- Sits on a 20.01 mm shaft, between the inner rings of two angular contact bearings mounted back to back.
- Inner rings: 20 bore, 30 outside, with seals just beyond.
- The outer rings are held apart by a 12.000 mm spacer of 36 bore.
- Press fits alone preload the pair too much. This part must hold the inner rings 0.005 mm further apart than the outer ones, within 0.002.
- A lock nut clamps the stack with about 6 kN.
- It turns with the shaft, sealed from dirt.
- One in each gearbox: 400 a year.

In a back-to-back pair, a longer inner spacer eases the preload. The length is therefore 12.005 mm, and the spacer is ground as a set with its outer partner, because the difference matters more than either length.

The rest is a plain ring. A 20.1 bore slides over the shaft without a press fit that could swell or tilt it. The outside is 25, which supports the inner rings but stays clear of the seals at 30.

Its chamfered ends have about 131 mm² of face, so 6 kN gives 46 MPa, and free-cutting steel is ample. The clamp shortens it by about 0.002 mm. A much thinner wall would use up the 0.005 it is there to provide.

The model, in FreeCAD:

```python
"""Inner spacer."""

import FreeCAD as App
import Part
from FreeCAD import Vector

BREAK = 0.3  # broken edge
BEARING_GAP = 12
PRELOAD_RELIEF = 0.005  # the inner spacer is this much longer than the outer, within 0.002
INNER_SPACER = (20.1, 25)


def chamfered(corners):
    """(diameter, z) points of a half section; a third number breaks that corner."""
    points = []
    for k, (d, z, *size) in enumerate(corners):
        here = Vector(d / 2, 0, z)
        ends = [Vector(c[0] / 2, 0, c[1]) for c in (corners[k - 1], corners[(k + 1) % len(corners)])]
        points += [here + (end - here).normalize() * size[0] for end in ends] if size else [here]
    return [(2 * p.x, p.z) for p in points]


def half_section(*corners):
    points = [Vector(d / 2, 0, z) for d, z in chamfered(corners)]
    return Part.Face(Part.makePolygon(points + points[:1]))


def bearing_spacer(bore, outside, width):
    section = half_section((bore, 0, BREAK), (outside, 0, BREAK), (outside, width, BREAK), (bore, width, BREAK))
    return section.revolve(Vector(0, 0, 0), Vector(0, 0, 1), 360)


result = bearing_spacer(*INNER_SPACER, BEARING_GAP + PRELOAD_RELIEF)
Part.show(result)
```
